This is the frame of a small indoor servo, 28.5 × 46.5 mm outside, from z 6 to 29; the origin is the back face's middle, y toward the output end, and 100,000 are needed a year. Brackets screw into 2.1 mm holes, 4 mm deep, at z 11 and 23 (sides at y −16 and 8, far end at x ±8) and at z 23 only on the output end, x ±8; end covers screw on at x ±11, y ±20. It holds a 17 mm motor at (0, −13), face at z 19.4 with a 4 mm boss, an 8 mm bush at (0, 12), z 18 to 21, and pressed gear pins of 1.5 mm at (1.65, −17.63) and (5.52, −12.11), 2 mm at (6.55, −4.78) and 2.5 mm at (−3.42, −0.75), the last loaded with 161 N at z 28, while a 20.5 mm wheel turns about (0, 12) above z 25.1. The cover on z 29 bears the pins' free ends, above z 31.1, and has a fifth screw, of 1.4 mm, at (12, 12). The motor has two M1.6 holes, at 60° and 240° from x, and a 1.4 mm peg hole at 150°, all 5 mm from its axis. A 1 mm circuit board, z 14 to 15, is screwed up against the frame at (0, 19) and (4.8, 0.2).

Motor, pins, bush and brackets all have to hold their places against each other, so one piece carries them. It is moulded in PA6-GF30, stiff enough for pressed pins and good for thread-forming screws. The bracket holes lie across the mould's draw, so four slides form the sides.

A 1.4 mm deck from z 19.4 to 20.8 splits it into two rooms, each open to its own end. The motor hangs under the deck, centred by its boss and clocked by a peg. The pins are pressed 3.8 to 4.5 mm deep, in bosses, because the deck alone is too thin.

Ribs behind the bracket holes would be thick lumps, so two slots 0.9 mm wide core out each one, with a 0.92 mm bar between them that still fills. The wheel's room leaves 0.8 mm of end wall. The thinnest place in the sides is 0.67 mm, between the motor's bore and the inner ends of the far end's bracket holes at z 11. The ribs stop below the wheel.

The model, in CadQuery:

```python
"""Middle shell."""

from math import acos, atan2, cos, degrees, dist, radians, sin, tan

import cadquery as cq

WIDTH, LENGTH, DEPTH = 28.5, 46.5, 34
BACK_SEAM, FRONT_SEAM = 6, 29
CORNER_CHAMFER = 2
DRAFT, CORE_DRAFT = 1, 0.5
WALL, THIN_WALL = 1.4, 1.2
LEAD_IN, FLOOR_R = 0.3, 0.35
OUTPUT_AT = (0, 12)
CORNER_PITCH = (22, 40)
CORNERS = [(sx * CORNER_PITCH[0] / 2, sy * CORNER_PITCH[1] / 2) for sy in (1, -1) for sx in (1, -1)]
FRONT_POCKET = 2.2
BACK_POCKET = 3
SPOT_DEPTH = 0.2
CORNER_BOSS_R = 2.7


class Screw:
    def __init__(self, d, length, head_d, head_h, pilot, clearance):
        self.d, self.length = d, length
        self.head_d, self.head_h = head_d, head_h
        self.pilot, self.clearance = pilot, clearance


CASE_SCREW = Screw(2.6, 8, 4.8, 2.1, 2.2, 2.9)  # its thread ends short of the slots between the frame holes
SMALL_SCREW = Screw(1.4, 8, 2.7, 1.1, 1.2, 1.6)
BOARD_SCREW = Screw(1.7, 5, 3.2, 1.4, 1.45, 1.9)
MOTOR_SCREW = Screw(1.6, 2.5, 3, 0.5, 1.6, 1.8)  # M1.6 with a thin head, in the motor's tapped holes
TIP_ROOM, CORNER_CORE_D, CORNER_CORE_DEPTH = 0.8, 1.4, 10  # beyond its pilot a corner boss is cored out
SMALL_SCREW_AT = (12, 12)
FRAME_D, FRAME_DEPTH = 2.1, 4
FRAME_Z, SIDE_HOLE_Y, END_HOLE_X = (11, 23), (-16, 8), (-8, 8)
SLOT_WIDTH, SLOT_LENGTH, SHORT_SLOT = 0.9, 7.8, 3.5
SLOT_BAR = 0.92
SIDE_SLOT_DEPTH, END_SLOT_DEPTH = 3, 2
RIB_WIDTH, RIB_REACH, RIB_R, RIB_OVER = 4.6, 4.85, 1.5, 2.1  # ribs behind the frame holes
RECESS_DEPTH = 1.8
BOSS_SLIP = 0.03
BUSH_PRESS = 0.08
PIN_PRESS = 0.015
END_PLAY = 0.1  # at each end of a gear
WALL_GAP, WHEEL_GAP = END_PLAY + 0.15, 2 * END_PLAY + 0.15  # a wheel's face to the case, and to the next wheel


class Mesh:
    def __init__(self, module, pinion, wheel, base, face, closer=0):
        self.module, self.pinion, self.wheel = module, pinion, wheel
        self.base = base  # height of the wheel's underside
        self.face = face
        self.closer = closer  # the centres stand so much nearer than the pitch circles ask, which takes up some of the backlash

    @property
    def centres(self):
        return self.module * (self.pinion + self.wheel) / 2 - self.closer

    @property
    def top(self):
        return self.base + self.face


def toward(point, radius, angle):
    return point[0] + radius * cos(radians(angle)), point[1] + radius * sin(radians(angle))


def heading(a, b):
    return degrees(atan2(b[1] - a[1], b[0] - a[0]))


def apex(a, from_a, b, from_b):
    """The point at these distances from a and b, right of the line from a to b."""
    span = dist(a, b)
    return toward(a, from_a, heading(a, b) - degrees(acos((from_a**2 + span**2 - from_b**2) / (2 * from_a * span))))


DECK_BASE, DECK_TOP = 19.4, 20.8
HORN_FLOOR = DEPTH - RECESS_DEPTH - 1.1
GEAR_TOP = HORN_FLOOR - WALL_GAP
MESH_4 = Mesh(0.5, 9, 34, DECK_TOP + WALL_GAP, 3.7)
UPPER_BASE = MESH_4.top + WHEEL_GAP  # over the ribs of the frame holes
MESH_5 = Mesh(0.8, 9, 24, UPPER_BASE, GEAR_TOP - UPPER_BASE)
MESH_3 = Mesh(0.4, 9, 28, UPPER_BASE, 3.2)
MESH_2 = Mesh(0.3, 11, 34, MESH_3.top + WHEEL_GAP, GEAR_TOP - MESH_3.top - WHEEL_GAP)
MESH_1 = Mesh(0.3, 9, 24, UPPER_BASE, 1.5, closer=0.03)
MOTOR_AT = (0, -13)
FOURTH_HEADING, THIRD_HEADING, SECOND_HEADING = 255, -22, 262  # degrees from x, each seen from the gear that it drives
FOURTH_AT = toward(OUTPUT_AT, MESH_5.centres, FOURTH_HEADING)
THIRD_AT = toward(FOURTH_AT, MESH_4.centres, THIRD_HEADING)
SECOND_AT = toward(THIRD_AT, MESH_3.centres, SECOND_HEADING)
FIRST_AT = apex(MOTOR_AT, MESH_1.centres, SECOND_AT, MESH_2.centres)
WHEEL_ROOM_D = 20.9


class Pin:
    def __init__(self, at, d, foot, seat, boss_d):
        self.at, self.d, self.foot = at, d, foot
        self.seat = seat  # the face of its boss, which its gear runs on
        self.boss_d = boss_d


FIRST_PIN = Pin(FIRST_AT, 1.5, DECK_TOP, 24.7, 3.6)
SECOND_PIN = Pin(SECOND_AT, 1.5, DECK_TOP, 24.7, 3.6)
THIRD_PIN = Pin(THIRD_AT, 2, 17, DECK_TOP, 4)
FOURTH_PIN = Pin(FOURTH_AT, 2.5, 18, 22.5, 4.8)
PINS = (FIRST_PIN, SECOND_PIN, THIRD_PIN, FOURTH_PIN)
REAR_BORE = 6
REAR_BUSH_D = 8
BUSH_WALL = 1.3
REAR_BUSH_BASE = 18
REAR_BOSS_BASE = REAR_BUSH_BASE - 0.8
MOTOR_D = 17
MOTOR_PLAY = 0.2
MOTOR_BOSS_D = 4
MOTOR_HOLE_R = 5
MOTOR_HOLE_ANGLE = 60
PEG_D = 1.2
PEG_HEIGHT = 1
MOTOR_HOLES = [toward(MOTOR_AT, MOTOR_HOLE_R, MOTOR_HOLE_ANGLE + turn) for turn in (0, 180)]
PEG_AT = toward(MOTOR_AT, MOTOR_HOLE_R, MOTOR_HOLE_ANGLE + 90)
MOTOR_SCREW_SEAT = DECK_TOP - MOTOR_SCREW.head_h - 0.05
BOARD_Z = 14
BOARD_T = 1
BOARD_TOP = BOARD_Z + BOARD_T
BOARD_SCREWS, POST_D = [(0, 19), (4.8, 0.2)], 3.8
NOTCH_Y, NOTCH_WIDTH = -1.85, 11.2
TONGUE_R = MOTOR_D / 2 + 0.2 + THIN_WALL
LEG_Y = [NOTCH_Y + side * (NOTCH_WIDTH + THIN_WALL) / 2 for side in (-1, 1)]
ROOM_WIDTH, ROOM_LENGTH = WIDTH - 2 * WALL, LENGTH - 2 * WALL


def level(z):
    return cq.Workplane("XY", origin=(0, 0, z))


def drafted_rounds(z, d, points, height, angle=DRAFT):
    """Round bodies from this level along z, with walls that lean in by this angle (out, if it is negative)."""
    return level(z).pushPoints(points).circle(d / 2).extrude(height, taper=angle)


def drafted_blocks(z, width, length, corner_r, points, height, angle=DRAFT):
    """The same with rounded rectangles."""
    sketch = cq.Sketch().push(points).rect(width, length).reset().vertices().fillet(corner_r)
    return level(z).placeSketch(sketch).extrude(height, taper=angle)


def seat_cutter(d, depth, lead=LEAD_IN, angle=0.0):
    """A flat-bottomed hole with a lead-in, from z = 0 along z by depth, which may be negative."""
    step, lean = lead if depth > 0 else -lead, (abs(depth) - lead) / 2 * tan(radians(angle))
    return (
        cq.Workplane("XZ")
        .polyline([(0, 0), (d / 2 + lean + lead, 0), (d / 2 + lean, step), (d / 2 - lean, depth), (0, depth)])
        .close()
        .revolve(360, (0, 0, 0), (0, 1, 0))
    )


def drafted_room(z, height):
    """A room between the blocks round the corner screws, with a rounded far end."""
    r = CORNER_BOSS_R
    block_points = [(x + r * x / abs(x), y + r * y / abs(y)) for x, y in CORNERS]
    return (
        level(z)
        .rect(ROOM_WIDTH, ROOM_LENGTH)
        .extrude(height, taper=CORE_DRAFT)
        .cut(drafted_blocks(z, 4 * r, 4 * r, r, block_points, height, -CORE_DRAFT))
        .faces(">Z" if height > 0 else "<Z")
        .edges()
        .fillet(FLOOR_R)
    )


def leave_ribs(room, z, height, side_y=(), end_y=(), angle=DRAFT):
    """Ribs behind the frame holes; those next to a corner run on into it."""
    reach_x, reach_y = WIDTH / 2, LENGTH / 2
    for y in side_y:
        more = RIB_REACH if y < 0 else 0
        points = [(reach_x, y - more / 2), (-reach_x, y - more / 2)]
        room = room.cut(drafted_blocks(z, 2 * RIB_REACH, RIB_WIDTH + more, RIB_R, points, height, angle))
    for end in end_y:
        points = [(x + RIB_REACH / 2 * x / abs(x), end * reach_y) for x in END_HOLE_X]
        room = room.cut(drafted_blocks(z, RIB_WIDTH + RIB_REACH, 2 * RIB_REACH, RIB_R, points, height, angle))
    return room


def ease_mouth(body, face):
    """Chamfer the mouth of the room in this face."""
    mouth = body.faces(face).val().innerWires()[0]
    return body.newObject(mouth.Edges()).chamfer(LEAD_IN)


def frame_station(plane, heights, slot_length, slot_depth):
    """Frame holes on one line, and the two slots that core out their rib; the plane's y is the case's z."""
    slot_top = (sum(FRAME_Z) + SLOT_LENGTH) / 2
    holes = cq.Workplane(plane).pushPoints([(0, z) for z in heights]).circle(FRAME_D / 2).extrude(-FRAME_DEPTH)
    slots = (
        cq.Workplane(plane)
        .center(0, slot_top - slot_length / 2)
        .rarray(SLOT_WIDTH + SLOT_BAR, 1, 2, 1)
        .rect(SLOT_WIDTH, slot_length)
        .extrude(-slot_depth)
    )
    return holes.union(slots)


rib_base, rib_top = FRAME_Z[0] - RIB_OVER, FRAME_Z[1] + RIB_OVER
short_rib_base = (sum(FRAME_Z) + SLOT_LENGTH) / 2 - SHORT_SLOT - 1

# slides form all four sides
shell = level(BACK_SEAM).rect(WIDTH, LENGTH).extrude(FRONT_SEAM - BACK_SEAM).edges("|Z").chamfer(CORNER_CHAMFER)

# Gear room
gear_room = drafted_room(FRONT_SEAM, DECK_TOP - FRONT_SEAM)
gear_room = leave_ribs(gear_room, DECK_TOP, rib_top - DECK_TOP, SIDE_HOLE_Y, (1, -1))
boss = drafted_blocks(
    DECK_TOP,
    WIDTH - WHEEL_ROOM_D + 0.4,
    RIB_WIDTH + 1,
    RIB_R,
    [(WIDTH / 2, SMALL_SCREW_AT[1])],
    FRONT_SEAM - DECK_TOP,
    CORE_DRAFT,
)
shell = ease_mouth(shell.cut(gear_room.cut(boss)), ">Z")
shell = shell.cut(drafted_rounds(FRONT_SEAM, WHEEL_ROOM_D, [OUTPUT_AT], MESH_5.base - WHEEL_GAP - FRONT_SEAM, CORE_DRAFT))

# Room for motor and board, with cradle, posts, ledges and deck ribs left standing
back_room = drafted_room(BACK_SEAM, DECK_BASE - BACK_SEAM)
back_room = leave_ribs(back_room, DECK_BASE, rib_base - DECK_BASE, SIDE_HOLE_Y, (-1,), CORE_DRAFT)
back_room = leave_ribs(back_room, DECK_BASE, short_rib_base - DECK_BASE, end_y=(1,), angle=CORE_DRAFT)
rest_height = BOARD_TOP - DECK_BASE
rests = (
    level(DECK_BASE)
    .moveTo(*MOTOR_AT)
    .circle(TONGUE_R)
    .extrude(rest_height, taper=CORE_DRAFT)
    .moveTo(0, MOTOR_AT[1] - LENGTH / 4)
    .rect(WIDTH, LENGTH / 2)
    .extrude(rest_height, taper=CORE_DRAFT)
    .moveTo(0, LEG_Y[0])
    .rect(WIDTH, THIN_WALL)
    .extrude(rest_height, taper=CORE_DRAFT)
    .pushPoints([(side * WIDTH / 2, LEG_Y[1]) for side in (1, -1)])
    .rect(2 * RIB_REACH - 2 * RIB_R, RIB_WIDTH - 1)
    .extrude(rest_height, taper=CORE_DRAFT)
    .pushPoints(BOARD_SCREWS)
    .circle(POST_D / 2)
    .extrude(rest_height, taper=CORE_DRAFT)
    .moveTo(THIRD_AT[0], (THIRD_AT[1] + LEG_Y[0]) / 2)
    .slot2D(THIRD_AT[1] - LEG_Y[0] + THIRD_PIN.boss_d, THIRD_PIN.boss_d, 90)
    .extrude(rest_height, taper=CORE_DRAFT)
    .moveTo(BOARD_SCREWS[0][0], LENGTH / 2)
    .rect(THIN_WALL, 2 * RIB_REACH)
    .extrude(rest_height, taper=CORE_DRAFT)
)
bosses = (
    level(REAR_BOSS_BASE)
    .moveTo(*FOURTH_AT)
    .circle(FOURTH_PIN.boss_d / 2)
    .extrude(DECK_BASE)
    .moveTo(*OUTPUT_AT)
    .circle(REAR_BUSH_D / 2 + BUSH_WALL)
    .extrude(DECK_BASE)
    .moveTo(OUTPUT_AT[0], (OUTPUT_AT[1] + BOARD_SCREWS[0][1]) / 2)
    .rect(POST_D - 1, BOARD_SCREWS[0][1] - OUTPUT_AT[1])
    .extrude(DECK_BASE)
)
deck_ribs = (
    level(FOURTH_PIN.foot)
    .moveTo(*FOURTH_AT)
    .rect(WIDTH * 2, THIN_WALL)
    .extrude(DECK_BASE)
    .moveTo(*OUTPUT_AT)
    .rect(WIDTH, THIN_WALL)
    .extrude(DECK_BASE)
    .transformed(rotate=(0, 0, FOURTH_HEADING), offset=(*FOURTH_AT, 0))
    .rect(2 * MESH_5.centres, THIN_WALL)
    .extrude(DECK_BASE)
)
shell = ease_mouth(shell.cut(back_room.cut(rests).cut(bosses).cut(deck_ribs)), "<Z")

# Motor seat: bore, hole for its bearing boss, the peg, and sunk seats for its screws
shell = (
    shell.cut(drafted_rounds(DECK_BASE, MOTOR_D + MOTOR_PLAY, [MOTOR_AT], BACK_SEAM - DECK_BASE, -CORE_DRAFT))
    .cut(
        cq.Workplane(
            obj=cq.Solid.makeCone(
                MOTOR_D / 2 + 0.45, MOTOR_D / 2, 0.6, cq.Vector(*MOTOR_AT, BOARD_TOP), cq.Vector(0, 0, 1), 180
            )
        )
    )
    .cut(seat_cutter(MOTOR_BOSS_D + BOSS_SLIP, DECK_TOP - DECK_BASE).translate((*MOTOR_AT, DECK_BASE)))
    .union(
        cq.Workplane(
            obj=cq.Solid.makeCone(
                PEG_D / 2 - 0.1, PEG_D / 2, PEG_HEIGHT, cq.Vector(*PEG_AT, DECK_BASE - PEG_HEIGHT), cq.Vector(0, 0, 1)
            )
        )
    )
    .copyWorkplane(level(DECK_TOP))
    .pushPoints(MOTOR_HOLES)
    .cboreHole(MOTOR_SCREW.clearance, MOTOR_SCREW.head_d + 0.3, DECK_TOP - MOTOR_SCREW_SEAT, DECK_TOP - DECK_BASE)
)

# Seats of the gear pins, and of the rear bush with the lip that it is pressed down to
for pin in PINS:
    if pin.seat > DECK_TOP:
        shell = shell.union(drafted_rounds(pin.seat, pin.boss_d, [pin.at], DECK_TOP - pin.seat, -DRAFT))
    shell = shell.cut(seat_cutter(pin.d - PIN_PRESS, pin.foot - pin.seat).translate((*pin.at, pin.seat)))
shell = (
    shell.cut(seat_cutter(REAR_BUSH_D - BUSH_PRESS, REAR_BUSH_BASE - DECK_TOP).translate((*OUTPUT_AT, DECK_TOP)))
    .copyWorkplane(level(DECK_TOP))
    .pushPoints([OUTPUT_AT])
    .hole(REAR_BORE + 2 * LEAD_IN, DECK_TOP - REAR_BOSS_BASE)
)

# Pilots of the screws
for screw, points, mouth, tip in (
    (CASE_SCREW, CORNERS, FRONT_SEAM, DEPTH - FRONT_POCKET - SPOT_DEPTH - CASE_SCREW.length - TIP_ROOM),
    (CASE_SCREW, CORNERS, BACK_SEAM, BACK_POCKET + SPOT_DEPTH + CASE_SCREW.length + TIP_ROOM),
    (SMALL_SCREW, [SMALL_SCREW_AT], FRONT_SEAM, DEPTH - RECESS_DEPTH - SMALL_SCREW.length - TIP_ROOM),
    (BOARD_SCREW, BOARD_SCREWS, BOARD_TOP, BOARD_Z + BOARD_SCREW.length + TIP_ROOM),
):
    pilot = seat_cutter(screw.pilot, tip - mouth, 0.2, CORE_DRAFT)
    for point in points:
        shell = shell.cut(pilot.translate((*point, mouth)))
for seam, depth in ((FRONT_SEAM, -CORNER_CORE_DEPTH), (BACK_SEAM, CORNER_CORE_DEPTH)):
    shell = shell.cut(drafted_rounds(seam, CORNER_CORE_D, CORNERS, depth, CORE_DRAFT))

# Frame holes and slots in the sides, the horn end and the far end
for side in (1, -1):
    for y in SIDE_HOLE_Y:
        plane = cq.Plane((side * WIDTH / 2, y, 0), (0, side, 0), (side, 0, 0))
        shell = shell.cut(frame_station(plane, FRAME_Z, SLOT_LENGTH, SIDE_SLOT_DEPTH))
for x in END_HOLE_X:
    horn_end = cq.Plane((x, LENGTH / 2, 0), (-1, 0, 0), (0, 1, 0))
    far_end = cq.Plane((x, -LENGTH / 2, 0), (1, 0, 0), (0, -1, 0))
    shell = shell.cut(frame_station(horn_end, FRAME_Z[1:], SHORT_SLOT, END_SLOT_DEPTH))
    shell = shell.cut(frame_station(far_end, FRAME_Z, SLOT_LENGTH, END_SLOT_DEPTH))

result = shell
```
